An extension spring carries part of the weight of a sweeper's brush roller. Design the post that holds one end of it; both ends use the same post, so we need 400 a year.

Datum is the face of the 5 mm steel plate that carries the post, which has a 6.2 mm hole and can be welded. The spring's centreline runs parallel to that face, 10 mm away. The spring is 18 mm across, of 1.8 mm wire, and its hook has a 14.4 mm opening. The hook must go on by hand with the post already in place, and must not walk off while the machine shakes.

The pull is 85 N at most, square to the post. The hook rocks a little as the roller rises and falls. Expect wet dust.

A round post lets the hook rock, so this is a small turned part in S235, which welds to its plate.

A 6 mm stub, 5 mm long, fills the plate's thickness and centres the post in the 6.2 mm hole. The 8 mm neck then seats on the plate's face and runs out 12 mm. The hook's wire lies between 9.1 and 10.9 mm from the face, so it stays on the neck. A 12 mm head, 3 mm thick, keeps it there, and still passes through the 14.4 mm hook when the spring is put on.

The stub is the weakest section: 85 N × 10 mm on 6 mm diameter gives 40 MPa, even if the weld is ignored. A small chamfer leads the stub into its hole. The post is powder-coated after welding.

The part in FreeCAD (millimetres):

```python
"""Spring post."""

import FreeCAD as App
import Part
from FreeCAD import Vector

LUG_T = 5
SPRING_POST_D = 8

tip = Part.makeCone(2.7, 3, 0.3, Vector(0, 0, -LUG_T))
shank = Part.makeCylinder(3, LUG_T - 0.3, Vector(0, 0, 0.3 - LUG_T))
body = Part.makeCylinder(SPRING_POST_D / 2, 12)
head = Part.makeCylinder(6, 3, Vector(0, 0, 12))

post = tip.multiFuse([shank, body, head]).removeSplitter()

result = post
Part.show(result)
```
